Body of a hand-driven slide, 234 mm long, that carries a welding torch out from its carriage; 300 a year, and its section must also serve a second slide of 94 mm. Measured from the middle of its outer back face, two 8 mm rods lie at ±19 mm across and 17 mm up, a slider 40 mm wide and 44 mm long runs on them with its underside at 4.5 mm, a cover strip 24 mm wide lies along the middle of the open top at 25 mm, with the slider reaching out on both sides of it, and five M4 screws, 56 to 202 mm from the torch end at 36.5 mm pitch, press on each rod from outside. Plates close both ends (M4 at ±26 mm, 5.5 and 19.5 mm up; 3 mm dowels at ±26 mm, 12.5 mm up), a stop inside is held from the back by M4 screws 28 and 42 mm from the torch end, and the load at the slider is 12 N m of bending and 5 N m of twist.

Two lengths a set make about 98 m of one section a year. A simple die pays for itself there, and sawing replaces milling a deep channel twice. I choose 6063, which extrudes cleanly.

The section is 60 × 25 mm with a 4 mm back, 0.5 mm below the slider. Its flanges are 8 mm thick to give the rod screws a thread, and a round hollow in each takes the rod's outer side with 0.3 mm of room. As-extruded accuracy is then enough, because the screws and end plates place the rods.

Bending hardly matters. Twist is the weak side of an open channel: with a torsion constant of about 8,000 mm⁴, 5 N m over 212 mm turns it by 0.3°, not counting rods and end plates. That stays nearly constant unless the cross slide is moved, so the welder sets it out once.

The dowel holes go 5 mm into each end. The stop's screws are countersunk, which keeps the back flat. Shallow flutes run along the flanges.

CAD program (CadQuery, mm):

```python
"""Cross channel.

x runs across, y up from the outer back face, z along the slide from its torch end.
"""

from math import acos, cos, degrees, radians, sin, tan
import cadquery as cq

BOTH = (-1, 1)
PITCH = {2: 0.4, 3: 0.5, 4: 0.7, 5: 0.8, 6: 1, 8: 1.25}  # ISO metric coarse
CLEAR = {3: 3.4, 4: 4.5, 5: 5.5, 6: 6.6}  # ISO 273 medium
SINK = 2.24  # ISO 10642 head diameter over thread diameter
LEAD_IN = 0.4
EXTRUDED_PLAY = 0.3  # room at a face that stays as extruded
PIN = 3  # dowels
SLIDE_W, SLIDE_H, SLIDE_BACK, SLIDE_FLANGE = 60, 25, 4, 8
FLUTES, FLUTE = (6.5, 11.5), (1.5, 0.8)  # lines along the flanges
CROSS_L = 234
SLIDE_ROD = 8
SLIDE_ROD_U = 19
SLIDE_ROD_W = 17
END_SCREWS = [(26 * s, w) for s in BOTH for w in (5.5, 19.5)]
END_DOWELS, DOWEL_SEAT = [(26 * s, 12.5) for s in BOTH], 5  # dowels locate the end plates; they go this deep into the channel
SLIDER_L = 44
ROD_SCREWS = [56 + 36.5 * k for k in range(5)]  # gib screws: they back the rods and take up the slider's play
GIB_M = 4
CROSS_SET = 81
CROSS_IN = 10
CROSS_STOP, CROSS_STOP_SCREWS = (16, 28, 4), 7
CROSS_STOP_AT = CROSS_SET - SLIDER_L / 2 - CROSS_IN - CROSS_STOP[1] / 2


def about(middle, size):
    return middle - size / 2, middle + size / 2


def polar(radius, angle):
    return radius * cos(radians(angle)), radius * sin(radians(angle))


def mirrored(half):
    """An outline from its right half, bottom to top."""
    return half + [(-u, v) for u, v in reversed(half)]


def channel_section():
    """Outline of the extrusion: a channel with room for a rod in each flange."""
    outside, inside = SLIDE_W / 2, SLIDE_W / 2 - SLIDE_FLANGE
    half = [(outside, 0)]
    for w in FLUTES:
        low, high = about(w, FLUTE[0])
        half += [(outside, low), (outside - FLUTE[1], low), (outside - FLUTE[1], high), (outside, high)]
    half += [(outside, SLIDE_H), (inside, SLIDE_H)]
    seat = SLIDE_ROD / 2 + EXTRUDED_PLAY
    reach = degrees(acos((inside - SLIDE_ROD_U) / seat))
    for k in range(3, -4, -1):
        u, w = polar(seat, reach * k / 3)
        half.append((SLIDE_ROD_U + u, SLIDE_ROD_W + w))
    return mirrored(half + [(inside, SLIDE_BACK)])


def channel(long):
    body = cq.Workplane("XY").polyline(channel_section()).close().extrude(long)

    # tapped holes in both ends, each on a deeper core hole
    for z, out in ((0, -1), (long, 1)):
        end = cq.Workplane(cq.Plane((0, 0, z), (out, 0, 0), (0, 0, out)))
        body = (
            body.copyWorkplane(end)
            .pushPoints(END_SCREWS)
            .hole(4, 15)
            .pushPoints(END_SCREWS)
            .hole(4 - PITCH[4], 15 + 2 * PITCH[4])
        )

    # reamed dowel holes with a lead-in and the drill's cone
    dowel = (
        cq.Workplane("XZ")
        .polyline([
            (0, 0),
            (PIN / 2 + LEAD_IN, 0),
            (PIN / 2, LEAD_IN),
            (PIN / 2, DOWEL_SEAT),
            (0, DOWEL_SEAT + PIN / 2 / tan(radians(59))),
        ])
        .close()
        .revolve(360, (0, 0, 0), (0, 1, 0))
    )
    for u, w in END_DOWELS:
        near = dowel.translate((u, w, 0))
        body = body.cut(near).cut(near.mirror("XY", (0, 0, long / 2)))
    return body


body = channel(CROSS_L)

# gib screws, through both flanges
body = (
    body.copyWorkplane(cq.Workplane("YZ", origin=(SLIDE_W / 2, 0, 0)))
    .pushPoints([(SLIDE_ROD_W, z) for z in ROD_SCREWS])
    .hole(GIB_M)
)

# countersunk screws of the stop, from the outer back face
body = (
    body.copyWorkplane(cq.Workplane("XZ"))
    .pushPoints([(0, CROSS_STOP_AT + s * CROSS_STOP_SCREWS) for s in BOTH])
    .cskHole(CLEAR[4], 4 * SINK, 90, SLIDE_BACK)
)

result = body
```
